This piece ends a drone's plug-on left wing at the fuselage. Datum: fuselage axis, x forward, y left, z up.

- Fuselage face: upright at y 35. Wing joint: 58 out along a plane starting at z 8 and rising 3.3°.
- Aerofoil: x -9 to -262, 21.5 thick, underside flat aft.
- From the fuselage (x, z): level 10 mm rod at (-84, 23.5); 4 mm pins at (-30, 20) and (-185, 16), 10 deep; plug 20 x 8, 11 deep, at (-123, 19.5). A band 14 wide, 0.4 proud of the underside and centred on x -190, runs on from the fuselage to the wing joint.
- An M5 screw comes down at x -55, y 22 into a fuselage pocket 14.8 wide, 8.6 high, centred on z 20.5, open from y 14.5.
- From the wing (x, height over its plane): 14 mm spar at (-102, 8.1) from y 41; 14.4 mm sleeve round the rod, 15 long; 3 mm dowel at (-186, 4.5), 8 deep.
- The rod takes bending; 1.6 N m of twist remains.
- 60 yearly.

Bending passes by in the rod, so the rib has to hold the wing on and stop it turning. Twist of 1.6 N m on pins 155 mm apart is about 10 N each, which bonded seats in PA12 carry easily. Sintering gives the aerofoil, the slanted seats and the plug's pocket in one piece.

The M5 screw needs something to pull on inside the fuselage, so a tongue 14 wide and 8 thick reaches in to y 15, with a 6 mm hole for a threaded insert. It has 0.3 mm of play above and below and 1 mm chamfers to find its pocket. I print the rib standing on its trailing edge, so that the layers run along the tongue and not across it.

The fuselage face is 3 mm thick and the skin 0.8, with material left round each seat. The rod passes through an 11 mm hole without touching, since the wing's own sleeve locates it. A 14 mm band stands 0.4 proud under the skin.

The part in CadQuery (millimetres):

```python
"""Left root rib."""

import math
import cadquery as cq

SKIN = 0.8  # flying surfaces
GLUE = 0.3  # on the diameter of a bonded seat that is left as printed
WING_BAND_X = -190
WING_BAND_W = 14
WING_Z, DIHEDRAL, ROOT_Y = 8, 3.3, 35
WING_ROWS = [(30, -9, 21.5), (180, -14, 20.7), (340, -28, 19.3), (500, -45, 17.4), (630, -62, 15.6), (740, -79, 14), (825, -100, 12.2),
             (895, -127, 10.3), (936, -153, 8.7), (962, -179, 6.2), (980, -206, 3.4), (990, -228, 1.2)]  # y, leading edge, thickness
TRAILING_X, TRAILING_SWEEP, TRAILING_T = -263, 0.027, 0.9
NOSE_RISE, FLAT_FROM = 0.028, 0.35  # of the chord
WING_JOINTS = (58, 370, 682, 993)
WING_SOLID_Y = 920  # the tip is solid
HINGE_X = -200
HINGE_GAP = 1
HINGE_BEVEL = 22
SPAR = (-102, 8.1, 14, 12, 41, 585)  # x, z, outside, bore, from, to
JOINER_X = -84
JOINER_Z = 23.5
JOINER_D = 10
SLEEVE_D, SLEEVE_L = 14.4, 15  # the joiner's seat is all in the inner wing, whose sleeve reaches into the root rib
ROOT_PINS, ROOT_PIN_D = ((-30, 20), (-185, 16)), 4  # x, z
DOWEL_AT = (-186, 4.5)  # x, z at the wing's joints
TONGUE_X = -55
TONGUE_Y = 22
TONGUE_Z = (16.5, 24.5)
TONGUE_W = 14
TONGUE_LEAD = 1
PLUG_X = -123
PLUG_Z = 19.5
PLUG_SIZE = (20, 11, 8)
TAPE_T = 0.4
Z = cq.Vector(0, 0, 1)
WING = cq.Location(cq.Vector(0, 0, WING_Z), cq.Vector(1, 0, 0), DIHEDRAL)


def block(x, y, z):
    """A box between two values along each axis."""
    size = [abs(b - a) for a, b in (x, y, z)]
    return cq.Workplane("XY").box(*size).translate(tuple(sum(span) / 2 for span in (x, y, z)))


def boss(start, d, length):
    """A round from start along y, or back along it if the length is negative."""
    return cq.Workplane("XZ", origin=start).circle(d / 2).extrude(-length)


def bore(start, d, length, lead):
    """The tool for a hole from start along y, with a lead-in."""
    way = cq.Vector(0, math.copysign(1, length), 0)
    cone = cq.Solid.makeCone(d / 2 + lead, d / 2, lead, cq.Vector(*start), way)
    return boss(start, d, length).union(cq.Workplane(obj=cone))


def around(centre, size):
    return centre - size / 2, centre + size / 2


def even(rows, count):
    """Rows at even steps, on curves that pass through the given ones and never overshoot them."""
    steps = [math.hypot(b[0] - a[0], max(abs(v - u) for u, v in zip(a[1:4], b[1:4]))) for a, b in zip(rows, rows[1:])]
    rates = [[(v - u) / h for u, v in zip(a, b)] for a, b, h in zip(rows, rows[1:], steps)]
    slopes = [rates[0], *([2 * p * q / (p + q) if p * q > 0 else 0 for p, q in zip(a, b)] for a, b in zip(rates, rates[1:])), rates[-1]]
    out = []
    for i in range(count):
        s, k = i * sum(steps) / (count - 1), 0
        while k < len(steps) - 1 and s > steps[k]:
            s, k = s - steps[k], k + 1
        t, h = s / steps[k], steps[k]
        out.append([(1 + 2 * t) * (1 - t) ** 2 * a + t * (1 - t) ** 2 * h * p + t * t * (3 - 2 * t) * b + t * t * (t - 1) * h * q
                    for a, b, p, q in zip(rows[k], rows[k + 1], slopes[k], slopes[k + 1])])
    return out


def foil_point(row, u, face):
    """On the lower (0) or upper (1) face at u of the chord: NACA four-digit thickness over a flat underside."""
    y, leading, trailing, thick = row
    t = 10 * thick * (0.2969 * u**0.5 - 0.126 * u - 0.3516 * u**2 + 0.2843 * u**3 - 0.1036 * u**4) + TRAILING_T * u
    low = NOSE_RISE * (leading - trailing) * max(0, 1 - (u / FLAT_FROM) ** 0.5) ** 2
    return cq.Vector(leading + (trailing - leading) * u, y, low + face * t)


def foil(row):
    """An aerofoil across y."""
    upper = [-k / 9 for k in range(9, -1, -1)]
    lower = [k / 5 * FLAT_FROM**0.5 for k in range(1, 6)]
    points = [foil_point(row, s * s, int(s < 0)) for s in upper + lower]
    ends = [points[-1], foil_point(row, 1, 0), points[0]]
    return cq.Wire.assembleEdges([cq.Edge.makeSpline(points, parameters=upper + lower),
                                  *(cq.Edge.makeLine(a, b) for a, b in zip(ends, ends[1:]))])


def foil_room(row, wall):
    """The hollow of an aerofoil, from just behind its nose to where its skins run together."""
    chord, thick = row[1] - row[2], row[3]
    first, last = (max(1.25 * wall / thick, (2.5 * wall / chord) ** 0.5)), (1 - min(1.9 * wall / thick, 0.5)) ** 0.5
    faces = []
    for face in (0, 1):
        points = []
        for s in (first + (last - first) * k / 7 for k in range(8)):
            p, q = foil_point(row, s * s, face), foil_point(row, s * s + 0.001, face)
            points.append(p + Z * ((1 - 2 * face) * wall * (q - p).Length / (p.x - q.x)))
        faces.append(cq.Edge.makeSpline(points, parameters=[float(k) for k in range(8)]))
    low, high = faces
    return cq.Wire.assembleEdges([low, cq.Edge.makeLine(low.endPoint(), high.endPoint()),
                                  high, cq.Edge.makeLine(high.startPoint(), low.startPoint())])


def trailing_x(y):
    return TRAILING_X + TRAILING_SWEEP * y


WING_SECTIONS = [(y, leading, trailing_x(y), thick) for y, leading, thick in even(WING_ROWS, 26)]


def wing_body():
    return cq.Workplane(obj=cq.Solid.makeLoft([foil(row) for row in WING_SECTIONS]))


def wing_room():
    """Inside the skins, ahead of the rear web."""
    room = cq.Solid.makeLoft([foil_room(row, SKIN) for row in WING_SECTIONS if row[0] < WING_SOLID_Y])
    return cq.Workplane(obj=room).cut(hinge_cut(1.1, 1000))


def hinge_cut(web, width):
    """All behind the rear web, which leans forward so that the surfaces can rise."""
    x, lean = HINGE_X + HINGE_GAP / 2 + web, math.tan(math.radians(HINGE_BEVEL))
    outline = [(x - 5 * lean, -5), (x + 25 * lean, 25), (-300, 25), (-300, -5)]
    return cq.Workplane("XZ").polyline(outline).close().extrude(-width)


def sleeve_axis():
    """Where the joiner's sleeve leaves the inner wing, in the wing's frame."""
    tilt = math.radians(DIHEDRAL)
    z = (JOINER_Z - WING_Z) * math.cos(tilt) - (WING_JOINTS[0] - SLEEVE_L / 2) * math.sin(tilt)
    return JOINER_X, WING_JOINTS[0], z


def in_airframe(part):
    """From the wing's frame to the airframe's."""
    return cq.Workplane(obj=part.val().moved(WING))


def make_left_root_rib():
    """In the airframe's frame; its inner face is upright."""
    x, y, z = sleeve_axis()
    room = (
        wing_room()
        .cut(boss((x, y + 5, z), SLEEVE_D + 3, -30))
        .cut(boss((SPAR[0], ROOT_Y, SPAR[1]), SPAR[2] + 4.5, 40))
        .cut(boss((DOWEL_AT[0], ROOT_Y, DOWEL_AT[1]), 11, 40))
    )
    room = (
        in_airframe(room)
        .intersect(block((-300, 0), (ROOT_Y + 3, 70), (0, 50)))
        .cut(boss((ROOT_PINS[0][0], ROOT_Y, ROOT_PINS[0][1]), 7.5, 12))
        .cut(block(around(PLUG_X, PLUG_SIZE[0] + 2.4), (ROOT_Y, ROOT_Y + 9), around(PLUG_Z, PLUG_SIZE[2] + 2.4)))
    )

    # for the wing screw
    tongue = (
        cq.Workplane("XY", origin=(TONGUE_X, TONGUE_Y, TONGUE_Z[0]))
        .moveTo(-TONGUE_W / 2, ROOT_Y - TONGUE_Y)
        .lineTo(-TONGUE_W / 2, 0)
        .threePointArc((0, -TONGUE_W / 2), (TONGUE_W / 2, 0))
        .lineTo(TONGUE_W / 2, ROOT_Y - TONGUE_Y)
        .close()
        .extrude(TONGUE_Z[1] - TONGUE_Z[0])
        .edges("%CIRCLE")
        .chamfer(TONGUE_LEAD)
        .cut(cq.Workplane("XY", origin=(TONGUE_X, TONGUE_Y, 0)).circle(6 / 2).extrude(40))
    )

    rib = (
        wing_body()
        # the fuselage's band runs on to the wing joint
        .union(block(around(WING_BAND_X, WING_BAND_W), (ROOT_Y - 1, 70), around(0, 2 * TAPE_T)))
        .intersect(block((-300, 0), (ROOT_Y - 5, WING_JOINTS[0]), (-10, 40)))
        .cut(boss((SPAR[0], SPAR[4] - 0.5, SPAR[1]), SPAR[2] + GLUE, SPAR[5] - SPAR[4] + 1))
        .cut(boss((DOWEL_AT[0], WING_JOINTS[0], DOWEL_AT[1]), 3 + GLUE, -8.5))
        .cut(bore((x, y, z), SLEEVE_D + GLUE, -(SLEEVE_L + 0.3), 0.4))
    )
    pins = cq.Workplane("XZ", origin=(0, ROOT_Y, 0)).pushPoints(ROOT_PINS).circle((ROOT_PIN_D + GLUE) / 2).extrude(-10)
    return (
        in_airframe(rib)
        .intersect(block((-300, 0), (ROOT_Y, 70), (0, 50)))
        .cut(room)
        .cut(bore((JOINER_X, ROOT_Y, JOINER_Z), JOINER_D + 1, 12, 0.5))  # the joiner passes clear
        .cut(pins)
        .cut(block(around(PLUG_X, PLUG_SIZE[0] + GLUE), (ROOT_Y, ROOT_Y + PLUG_SIZE[1] + 1), around(PLUG_Z, PLUG_SIZE[2] + GLUE)))
        .union(tongue)
    )


result = make_left_root_rib()
```
